- **Job:** a plain tie between a toy rover's chassis and its sprung drive pod. It sets the pod's distance while the pod swings and rolls.
- **Pivots:** a 2 mm steel pin at each end, in a fork with 5.4 mm between cheeks. The pins are parallel at rest. From the chassis pin's middle, the pod pin's middle lies 36.6 mm square to the pins and 4.5 mm along them.
- **Motion:** the pod's pin twists up to 14° each way about the link's length. At full roll its middle also lies up to 7.8 mm along the pins, instead of 4.5 mm.
- **Load:** 30 N, pull or push, when a child carries the rover by one wheel.
- **Surroundings:** dry sand, no grease; the link is in full view below the body.
- **Quantity:** 120,000 a year.

The pivot middles are 36.9 mm apart, and the link stands 7° off square to its pins at rest, 12° at full roll. With 14° of twist, an eye that takes all of it then tilts by up to 18.5°.

Each eye is therefore a barrel, 4 mm wide, with a bore that opens 20° both ways from a 2.2 mm throat. Tilted 18.5°, it only just clears the cheeks, by about 0.01 mm each. But the link is free to turn about its length: with the twist shared, each eye tilts 14° and has about 0.15 mm to each cheek.

PA6 runs dry on steel and bends before it breaks. The link is moulded flat, parted in its middle plane, with every hole along the draw.

The bar is 5.4 mm high and 3.4 mm thick, and narrows to 3.8 mm beside the eyes. Five 2.2 mm holes lighten it and give it a truss look. The weakest section, at a hole, keeps about 10.6 mm²; 30 N makes 2.8 MPa there.

CAD program (CadQuery, mm):

```python
"""Lower link."""

import math
import cadquery as cq

WHEEL_R = 32.5
AXLE_X = 89  # middle axle to each end axle
LINK_PIVOT = (37, 18.5, 46.5)
LINK_END = (-21, 23, -5.5)
PIN_D = 2
EYE_R, EYE_W, EYE_FLARE = 3.2, 4, 20
LINK_H = 5.4
LINK_W = 3.4
LINK_HOLE = 2.2
LINK_HOLES = 5


def slope(degrees):
    return math.tan(math.radians(degrees))


def on_pod(point):
    """A pivot of the rear pod in the rover's frame."""
    return cq.Vector(*point) + cq.Vector(AXLE_X, 0, WHEEL_R)


LINK_L = (on_pod(LINK_END) - cq.Vector(*LINK_PIVOT)).Length


def mirrored(half):
    """A whole outline from its half at positive v."""
    return [*half, *[(u, -v) for u, v in reversed(half)]]


# A barrel-shaped eye, its bore flared both ways so that it rocks on its pin
throat = (PIN_D + 0.2) / 2
flare = throat + EYE_R * slope(EYE_FLARE)
ball = cq.Workplane("XY").sphere(EYE_R).intersect(cq.Workplane("XY").box(3 * EYE_R, 3 * EYE_R, EYE_W))
bore = (
    cq.Workplane("XZ")
    .polyline([(0, -EYE_R), (flare, -EYE_R), (throat, 0), (flare, EYE_R), (0, EYE_R)])
    .close()
    .revolve(360, (0, 0), (0, 1))
)

h = LINK_H / 2
link = (
    cq.Workplane("XY", origin=(0, 0, -LINK_W / 2))
    .polyline(mirrored([(1, 1.9), (4, 1.9), (6.5, h), (LINK_L - 6.5, h), (LINK_L - 4, 1.9), (LINK_L - 1, 1.9)]))
    .close()
    .extrude(LINK_W)
    .edges("not (|Z or |Y)")
    .chamfer(0.4)
)
holes = (
    cq.Workplane("XY", origin=(0, 0, -2))
    .pushPoints([(LINK_L / 2 + 4.6 * (k - LINK_HOLES // 2), 0) for k in range(LINK_HOLES)])
    .circle(LINK_HOLE / 2)
    .extrude(4)
)
link = link.cut(holes)
for x in (0, LINK_L):
    link = link.union(ball.translate((x, 0, 0))).cut(bore.translate((x, 0, 0)))

result = link
```
